At one end of a cutter's rail sits a housing where the mains cables arrive. Please design its floor and back. Measure x outward from the rail beam's end, y forward from its rear face, z up from its underside. The beam is 67 mm deep and 42 mm high.

- Threads in the beam's back: M5 at x = -65 and -15, z = 10, for your part; M4 at the same x, z = 30, for the hood.
- The hood's rear lap lies over your part, 2 mm off the beam. Inside, the hood spans x = -88.5 to 40.5 and reaches forward to y = 92.5; its lower edge is at z = -17.
- A conductor carrier hangs under the beam, y = 8.7 to 57.5, 13 mm deep, from x = -75 inward. The top 3 mm of it is a web that spans the beam's full 67 mm.
- To be carried: a terminal strip 62 × 16 mm (M3, 55 mm apart), two M12 cable glands from below, and an M4 earth stud.
- Someone may tug a cable with 50 N.

300 a year.

The gap under the hood's lap takes 2 mm sheet, so floor and back are one folded piece of 2 mm DC01, powder-coated with the earth point masked.

The floor is 128 × 94 mm and passes 2 mm below the conductor carrier. The back rises 58 mm against the beam. Two 5.5 mm holes fix it there, and two of 4.5 mm let the hood's screws through, so the hood comes off while tray and wiring stay.

The glands sit at y = 80, in front of the beam, where the cables can rise. The terminal strip lies beyond the beam's end, at x = 31, open to a screwdriver from above. A 13 mm lip closes the inner end in front of the carrier and stops 1 mm short of it. Behind the carrier an opening 8.7 mm wide and 12 mm high stays: a 12 mm test finger can't pass it, but lint can.

A 50 N tug at a gland bends the fold by about 50 × 81 = 4,050 N·mm; over 123 mm of fold that is 49 MPa.

The model, in build123d:

```python
"""Return tray.

x is the brief's. Here y runs backward, from 60 mm in front of the beam's rear face, and z up, from 34 mm above its underside.
"""

from math import radians, tan
from typing import NamedTuple
from build123d import *

BACK = (0, 1, 0)
DOWN = (0, 0, -1)
UP = (0, 0, 1)
SIDES = (-1, 1)
PITCH = {3: 0.5, 4: 0.7, 5: 0.8, 6: 1, 8: 1.25, 10: 1.5, 12: 1.75}  # ISO 261, coarse
CLEARANCE = {3: 3.4, 4: 4.5, 5: 5.5, 6: 6.6, 8: 9, 10: 11}  # ISO 273, medium
DRILL_POINT = 118


class Holes(NamedTuple):
    """Like holes that enter a face at points; out is that face's normal."""
    points: list
    out: tuple
    d: float
    depth: float
    blind: bool = False
    thread: bool = False
    reamed: bool = False
    sink: float = 0
    counterbore: tuple = ()

    @property
    def drill_d(self):
        return round(self.d - PITCH[self.d] + 0.01, 1) if self.thread else self.d

    @property
    def drill_depth(self):
        return self.depth + 2.5 * PITCH[self.d] if self.thread and self.blind else self.depth


class Sheet(NamedTuple):
    """A folded piece. Its base lies on plane, within box (x0, y0, x1, y1); a flange is side: (height, from, to), downward if negative."""
    plane: Plane
    t: float
    r: float
    box: tuple
    flanges: dict

    @property
    def flat(self):
        """The base as far as it stays flat."""
        return tuple(edge + way * (self.r + self.t) * (side in self.flanges) for edge, way, side in zip(self.box, (1, 1, -1, -1), ("-x", "-y", "+x", "+y")))

    def span(self, side):
        """Where the bend of that side begins and ends."""
        x0, y0, x1, y1 = self.flat
        whole = (y0, y1) if "x" in side else (x0, x1)
        return tuple(w if given is None else given for w, given in zip(whole, (*self.flanges[side][1:], None, None)))

    def ears(self, side):
        """How far that flange reaches past each end of its bend, to close a corner to a seam."""
        neighbours = ("-y", "+y") if "x" in side else ("-x", "+x")
        return [(self.r - 0.1) * (neighbour in self.flanges and reach in self.flat) for neighbour, reach in zip(neighbours, self.span(side))]


def cleared(points, out, m, depth, **more):
    return Holes(points, out, CLEARANCE[m], depth, **more)


GUIDE_T = 18
GUIDE_Y = -16
BEAM_W = 67
BEAM_FRONT = GUIDE_Y + GUIDE_T / 2
BEAM_BACK = BEAM_FRONT + BEAM_W
CARRIER_YS = (2.5, 51.3)
HOUSING_T = 1.5
RETURN_XS = (-90, 42)
RETURN_FRONT = -34
RETURN_TOP = 12
RETURN_H = 63
TRAY_T = 2
TRAY_Z, RETURN_BACK = RETURN_TOP - RETURN_H, BEAM_BACK + TRAY_T + HOUSING_T
TRAY = Sheet(Plane.XY.offset(TRAY_Z), TRAY_T, TRAY_T, (RETURN_XS[0] + 2, RETURN_FRONT + 2, RETURN_XS[1] - 2, BEAM_BACK + TRAY_T),
             {"+y": (58, RETURN_XS[0] + 7), "-x": (13, None, CARRIER_YS[0] - 1)})  # it shuts the housing at the back, and at the inner end in front of the carrier
RETURN_SCREW_XS = (-65, -15)
RETURN_COVER_HOLES = cleared([(x, RETURN_BACK, -4) for x in RETURN_SCREW_XS], BACK, 4, HOUSING_T + TRAY_T)
TRAY_HOLES = cleared([(x, BEAM_BACK + TRAY_T, -24) for x in RETURN_SCREW_XS], BACK, 5, TRAY_T)
TRAY_GLANDS = Holes([(x, -20, TRAY_Z) for x in (-26, -6)], DOWN, 12.3, TRAY_T)
STRIP_X = 31
STRIP_Y = 1
STRIP_WAYS = 8
STRIP_PITCH = 6
STRIP_FLANGE = 7
STRIP_L = STRIP_WAYS * STRIP_PITCH
STRIP_HOLES = cleared([(STRIP_X, STRIP_Y + s * (STRIP_L + STRIP_FLANGE) / 2, TRAY_Z + TRAY_T) for s in SIDES], UP, 3, TRAY_T)
STUD_D = 4
TRAY_STUD = Holes([(-50, -20, TRAY_Z)], DOWN, STUD_D, TRAY_T)
HANGING = (Align.CENTER, Align.CENTER, Align.MAX)


def at(point, out=UP):
    return Plane(point, z_dir=out).location


def seats(holes, lift=0):
    """Where the screws of these holes sit, lift above the face."""
    return [at(Vector(p) + Vector(holes.out) * lift, holes.out) for p in holes.points]


def drill(*groups):
    """Cuts these holes into the piece that is being built."""
    for holes in groups:
        with Locations(*seats(holes)):
            Cylinder(holes.d / 2, holes.depth, align=HANGING, mode=Mode.SUBTRACT)
            if holes.sink:
                Cone(holes.d / 2, holes.sink / 2, (holes.sink - holes.d) / 2, align=HANGING, mode=Mode.SUBTRACT)
            if holes.counterbore:
                Cylinder(holes.counterbore[0] / 2, holes.counterbore[1], align=HANGING, mode=Mode.SUBTRACT)
            if holes.blind:
                Cylinder(holes.drill_d / 2, holes.drill_depth, align=HANGING, mode=Mode.SUBTRACT)
                with Locations((0, 0, -holes.drill_depth)):
                    Cone(0, holes.drill_d / 2, holes.drill_d / 2 / tan(radians(DRILL_POINT / 2)), align=HANGING, mode=Mode.SUBTRACT)


def outline(points, plane=Plane.XY):
    """A sketch through points; a third number rounds that corner."""
    with BuildSketch() as sketch:
        Polygon(*[p[:2] for p in points], align=None)
        for x, y, radius in (p for p in points if len(p) > 2):
            fillet(sketch.vertices().sort_by_distance((x, y, 0))[0], radius)
    face = sketch.face()
    return plane * (face if face.normal_at().Z > 0 else -face)


def fold(sheet):
    """Adds the base and the flanges of a folded piece."""
    t, r, (x0, y0, x1, y1) = sheet.t, sheet.r, sheet.flat
    extrude(outline([(x0, y0), (x1, y0), (x1, y1), (x0, y1)], sheet.plane), t)
    for side, (height, *_) in sheet.flanges.items():
        along_y, out, up = "x" in side, -1 if "-" in side else 1, 1 if height > 0 else -1
        root, (start, end) = dict(zip(("-x", "-y", "+x", "+y"), sheet.flat))[side], sheet.span(side)
        ears, level = sheet.ears(side), t * (up < 0)

        def spot(u, v, w):
            return sheet.plane.from_local_coords((root + out * u, v, level + up * w) if along_y else (v, root + out * u, level + up * w))

        section = Face(Wire.make_polygon([spot(0, start, 0), spot(0, end, 0), spot(0, end, t), spot(0, start, t)]))
        hinge = (spot(1, 0, 0) - spot(0, 0, 0)).cross(spot(0, 0, 1) - spot(0, 0, 0))
        revolve(section, Axis(spot(0, start, r + t), hinge), 90)
        wall = Face(Wire.make_polygon([spot(r, v, w) for v, w in ((start - ears[0], r + t), (end + ears[1], r + t), (end + ears[1], abs(height)), (start - ears[0], abs(height)))]))
        extrude(wall, t, dir=spot(1, 0, 0) - spot(0, 0, 0))


with BuildPart() as tray:
    fold(TRAY)
    drill(TRAY_HOLES, RETURN_COVER_HOLES, TRAY_GLANDS, STRIP_HOLES, TRAY_STUD)

result = tray.part
```
